Left blade of an air nipper, 2,000 a year. Datum: pivot axis at the fork's mid-height; x forward, y outward from the closing plane, z up, in mm, blades shut.

- It opens 8° on a hardened sleeve, 11.96 × 12.04 long, between 14 mm washers in a 13.1 fork.
- The right blade's hub fills the lower half to radius 12.8. Its web's front edge runs from x 20, y 0 to x 6, y 11.5.
- A cone of 13° a side pushes the tail at x −47, y 8 with 1,050 N. Tail room ends at x −55, y 13.
- The edge spans x 26 to 36 at z 29, with nothing above it.
- A moulding's rim hangs to z 9 at x 18 to 21. Below z 26, a 6 mm runner drop passes between the shut blades at x 31.
- An opening spring, 4 across, sits at x 20.5, z −2.3.

The edge takes 1,370 N, 1.6 million times a year.

The edge stands 29 mm above the pivot's mid-plane, so the blade is an L and its corner takes 1,370 × 29 = 40 N m of twist. It is forged in O1, then milled, hardened and ground. From the solid, a block of about 75 cm³ would leave some 9 cm³ of blade.

The leg is 10 × 6.5 mm and bends at about 380 MPa where its 5 mm root radius begins. Its inner face stands 5 mm off the closing plane, which lets the drop through. The chisel edge has a 35° bevel and a 0.1 mm land, flush with the top.

The hub keeps only the upper half of the 12 mm thickness. It runs on a ground pad 0.1 mm high, with grease room beside it, and meets the arm in a 4 mm radius against fatigue. The arm's lower shoulder is cut back clear of the web.

The heel has a 20 mm radius and is ground hollow, to bed on the cone. A 5 mm pocket seats the spring.

CAD program (CadQuery, mm):

```python
"""Left blade."""

from math import acos, atan2, cos, degrees, radians, sin, sqrt, tan
import cadquery as cq

LEAD = 0.3  # chamfer at the mouths of fits
QUENCH_R = 0.5  # in the blade spring's pocket
BLADE_T, BLADE_W = 12, 11.5
HUB_R = 12.8
HUB_FILLET = 4  # between the left hub and its arm; a full radius against fatigue
ARM_GAP, ARM_X = 0.5, 24.5
LAND_GAP, LAND_X, LAND_RAMP = 0.1, 22, 1.5  # ground stop lands: they meet just after the edges, and take the rest of the thrust
STEP_ANGLE = 20  # the tail's shoulder in the halved joint
STEP_R = 3  # at the shoulders' inner corners; a full radius against fatigue
WEB_ANGLE, WEB_R = 40, 5.5  # a web carries the right hub into its arm, under the left one, and ends at the stop land
WEB_GAP, WEB_STEP_X = 1.4, 13  # the left arm's shoulder stands clear of the web
LAP_R = 2  # at the feet of the shoulders; a full radius against fatigue
RIM_CHAMFER, RIM_RELIEF = 1.8, 2  # under the left hub, clears the right shoulder's foot; its width where it runs out
LAP_PLAY, PAD_X, PAD_H = 0.04, 7, 0.1  # the hubs run on each other on ground pads, with room for grease beside them
LEG_X, EDGE_L, LEG_H, CREST_R = 26, 10, 35, 2
LEG_T, ROOT_R, RELIEF_R = 6.5, 5, 4  # the leg and its root carry 40 N m of twist, and are drawn full
RIDGE_R, RIDGE_END_R, LEG_NECK = 3, 0.3, 22  # blends the relief into the root radius, and runs out up the leg
BEVEL, BEVEL_R = 35, 5
EDGE_LAND = 0.1  # the edges butt on it
TAIL_L, TAIL_W, TAIL_KNEE = 53.5, 12, 16
TAIL_ANGLE, TAIL_R, TAIL_FILLET, TAIL_STEP_X = 9, 0.8, 5.5, 20.5
HEEL, HEEL_R = (-42.5, 27.5), 20  # centre and radius of the track that rides on the wedge
HOLLOW_DEPTH, HOLLOW_ANGLES, HOLLOW_RUN_OUT = 0.4, (12, 34), 8.5  # the track is ground hollow, to bed on the cone and hold the grease
HOLLOW_Y = -1  # axis of the hollow, whose radius is thus a little larger than the cone's
HUB_BORE = 12  # H7
POCKET_D, POCKET_X, POCKET_Z, POCKET_FLOOR = 5, 20.5, -2.3, 6  # blade spring's seat


def toward(point, length, angle):
    """The point that lies so far from another, in that direction."""
    return point[0] + length * cos(radians(angle)), point[1] + length * sin(radians(angle))


LEG_FRONT, LEG_TOP, LEG_INSIDE = LEG_X + EDGE_L, LEG_H - BLADE_T / 2, BLADE_W - LEG_T
WEB_X = LAND_X - WEB_R * tan(radians(WEB_ANGLE / 2))
LAP_FLOOR = LAP_PLAY / 2 + PAD_H
ROOT_TOP = BLADE_T / 2 + ROOT_R + 1
HUB_CORNER = (sqrt((HUB_R + HUB_FILLET) ** 2 - (HUB_FILLET - ARM_GAP) ** 2), ARM_GAP - HUB_FILLET)


def round_corners(body, radius, *points):
    """Rounds the upright edges of a plate that lie nearest to these points."""
    for point in points:
        body = body.edges("|Z").edges(cq.NearestToPointSelector((*point, 0))).fillet(radius)
    return body


def blade_plate(bottom, height):
    """The blade's outline from above, as a plate: tail, hub and arm."""
    heel_r = HEEL_R + HOLLOW_DEPTH
    start_angle = -90 - TAIL_ANGLE
    end_angle = -degrees(acos((-TAIL_L - HEEL[0]) / heel_r))
    heel_start = toward(HEEL, heel_r, start_angle)
    heel_end = toward(HEEL, heel_r, end_angle)
    waist = (0, heel_start[1] + heel_start[0] * tan(radians(TAIL_ANGLE)))
    plate = (
        cq.Workplane("XY", origin=(0, 0, bottom))
        .moveTo(*heel_start)
        .lineTo(*waist)
        .lineTo(0, ARM_GAP)
        .lineTo(LAND_X - LAND_RAMP, ARM_GAP)
        .lineTo(LAND_X, LAND_GAP)
        .lineTo(ARM_X, LAND_GAP)
        .lineTo(ARM_X, LEG_INSIDE - RELIEF_R)
        .tangentArcPoint((RELIEF_R, RELIEF_R))
        .lineTo(LEG_FRONT, LEG_INSIDE)
        .lineTo(LEG_FRONT, BLADE_W)
        .lineTo(-TAIL_KNEE, BLADE_W)
        .lineTo(-TAIL_L, TAIL_W)
        .lineTo(*heel_end)
        .threePointArc(toward(HEEL, heel_r, (start_angle + end_angle) / 2), heel_start)
        .close()
        .extrude(height)
    )
    plate = round_corners(plate, TAIL_R, heel_end, (-TAIL_L, TAIL_W))
    flat_x = sqrt(HUB_R**2 - BLADE_W**2)
    hub = (
        cq.Workplane("XY", origin=(0, 0, bottom))
        .moveTo(flat_x, -BLADE_W)
        .threePointArc((HUB_R, 0), (flat_x, BLADE_W))
        .lineTo(-flat_x, BLADE_W)
        .threePointArc((-HUB_R, 0), (-flat_x, -BLADE_W))
        .close()
        .extrude(height)
    )
    plate = plate.union(hub)
    plate = round_corners(plate, HUB_FILLET, (HUB_R, ARM_GAP))
    return round_corners(plate, TAIL_FILLET, (-HUB_R, ARM_GAP))


def lap_posts():
    """What the lap leaves standing of the blade, before its outline is cut: tail and arm, each behind its shoulder."""
    wide, tail, toe = TAIL_W + 2, -TAIL_L - 1, LEG_FRONT + 1
    lean, sweep_back = tan(radians(STEP_ANGLE)), tan(radians(WEB_ANGLE))
    tip = WEB_X + WEB_GAP / sin(radians(WEB_ANGLE))
    corner = (WEB_STEP_X, (tip - WEB_STEP_X) * sweep_back)
    plane = cq.Workplane("XY", origin=(0, 0, LAP_FLOOR))
    tail_post = (
        plane.polyline([(tail, 0), (-TAIL_STEP_X, 0), (wide * lean - TAIL_STEP_X, wide), (tail, wide)])
        .close()
        .extrude(-LEG_H)
    )
    arm_post = (
        cq.Workplane("XY", origin=(0, 0, LAP_FLOOR))
        .polyline([corner, (tip + 1 / sweep_back, -1), (toe, -1), (toe, wide), (WEB_STEP_X, wide)])
        .close()
        .extrude(-LEG_H)
    )
    return tail_post, round_corners(arm_post, STEP_R, corner)


half = BLADE_T / 2
throat = (LEG_INSIDE, LEG_TOP - EDGE_LAND - LEG_INSIDE * tan(radians(BEVEL)))

# Tail, hub, arm and the leg's root, with its radius; the ridge between root and relief is rounded off
above = (
    cq.Workplane("XZ")
    .moveTo(LEG_X, half + LEG_H)
    .lineTo(LEG_X, half + ROOT_R)
    .tangentArcPoint((-ROOT_R, -ROOT_R))
    .lineTo(-2 * TAIL_L, half)
    .lineTo(-2 * TAIL_L, half + LEG_H)
    .close()
    .extrude(2 * TAIL_W, both=True)
)
part = blade_plate(-half, half + ROOT_TOP).cut(above)
part = (
    part.edges()
    .filter(
        lambda e: ARM_X - 0.01 < e.Center().x < LEG_X + 0.01
        and LAND_GAP + 0.01 < e.Center().y < LEG_INSIDE
        and e.Center().z > half
    )
    .fillet(RIDGE_R)
)

# Leg, up which the round runs out
neck = (
    cq.Workplane("XY", origin=(0, 0, LEG_NECK))
    .moveTo(LEG_X, BLADE_W)
    .lineTo(LEG_X, LEG_INSIDE + RIDGE_END_R)
    .tangentArcPoint((RIDGE_END_R, -RIDGE_END_R))
    .lineTo(LEG_FRONT, LEG_INSIDE)
    .lineTo(LEG_FRONT, BLADE_W)
    .close()
)
leg = cq.Solid.makeLoft([part.faces(">Z").val().outerWire(), neck.val()], True)
part = part.union(cq.Workplane(obj=leg))

# Its head, with the chisel edge flush with the top face
head = (
    cq.Workplane("YZ", origin=(LEG_X, 0, 0))
    .polyline([
        (LEG_INSIDE, LEG_NECK), (BLADE_W, LEG_NECK), (BLADE_W, LEG_TOP),
        (0, LEG_TOP), (0, LEG_TOP - EDGE_LAND), throat,
    ])
    .close()
    .extrude(EDGE_L)
    .edges("|X").edges(cq.NearestToPointSelector((LEG_X + EDGE_L / 2, *throat))).fillet(BEVEL_R)
    .edges("|X").edges(cq.NearestToPointSelector((LEG_X + EDGE_L / 2, BLADE_W, LEG_TOP))).fillet(CREST_R)
)
part = part.union(head)

# The halved joint: a whole plate on the hub's side, with tail, arm and pad standing on it, and a radius at the shoulders' feet
tail_post, arm_post = lap_posts()
lap = (
    cq.Workplane("XY", origin=(0, 0, LAP_FLOOR))
    .circle(2 * TAIL_L)
    .extrude(LEG_H)
    .union(tail_post)
    .union(arm_post)
)
lap = (
    lap.edges()
    .filter(lambda e: abs(e.Center().z - LAP_FLOOR) < 0.01 and e.Length() < 2 * TAIL_L)
    .fillet(LAP_R)
)
pad = cq.Workplane("XY", origin=(0, 0, LAP_FLOOR)).rect(2 * PAD_X, 2 * HUB_R).extrude(-PAD_H)
part = part.intersect(lap.union(pad))

# In from the side, round the front of the hub's rim, and out through the corner between hub and arm
meet = degrees(atan2(HUB_CORNER[1], HUB_CORNER[0]))
rim_z = LAP_FLOOR + RIM_CHAMFER
entry = (0, -HUB_R - HUB_FILLET)
rim_start = toward(entry, HUB_FILLET, 150)
rim = (
    cq.Workplane("XY", origin=(0, 0, rim_z))
    .moveTo(*rim_start)
    .threePointArc(toward(entry, HUB_FILLET, 120), (0, -HUB_R))
    .threePointArc(toward((0, 0), HUB_R, (meet - 90) / 2), toward((0, 0), HUB_R, meet))
    .threePointArc(toward(HUB_CORNER, HUB_FILLET, (210 + meet) / 2), toward(HUB_CORNER, HUB_FILLET, 30))
    .wire()
)
rim_plane = cq.Plane(
    origin=(*rim_start, rim_z),
    xDir=(*toward((0, 0), 1, 150), 0),
    normal=(*toward((0, 0), 1, 60), 0),
)
rim_cut = (
    cq.Workplane(rim_plane)
    .polyline([(-0.5, 0.5), (-0.5, -half), (RIM_RELIEF, -half), (RIM_RELIEF, -RIM_RELIEF)])
    .close()
    .sweep(rim, transition="transformed")
)
part = part.cut(rim_cut)

# The heel's hollow track: round the heel, then straight until it runs out along the tail
run_out, end = HOLLOW_ANGLES
track_start = toward(HEEL, HEEL_R, -90 - end)
track_bend = toward(HEEL, HEEL_R, -90 - run_out)
track_end = toward(track_bend, HOLLOW_RUN_OUT, -run_out)
hollow = (
    cq.Workplane("XY")
    .moveTo(*track_start)
    .threePointArc(toward(HEEL, HEEL_R, -90 - (end + run_out) / 2), track_bend)
    .lineTo(*track_end)
    .lineTo(track_end[0], HOLLOW_Y)
    .lineTo(track_start[0], HOLLOW_Y)
    .close()
    .revolve(360, (0, HOLLOW_Y), (1, HOLLOW_Y))
)
part = part.cut(hollow)

# Bore for the sleeve, chamfered where the sleeve enters, and the spring's pocket
part = (
    part.copyWorkplane(cq.Workplane("XY", origin=(0, 0, half)))
    .pushPoints([(0, 0)])
    .cskHole(HUB_BORE, HUB_BORE + 2 * LEAD, 90)
)
pocket = (
    cq.Workplane("XZ", origin=(POCKET_X, POCKET_FLOOR, POCKET_Z))
    .circle(POCKET_D / 2)
    .extrude(2 * POCKET_FLOOR)
    .faces(">Y")
    .edges()
    .fillet(QUENCH_R)
)
result = part.cut(pocket)
```
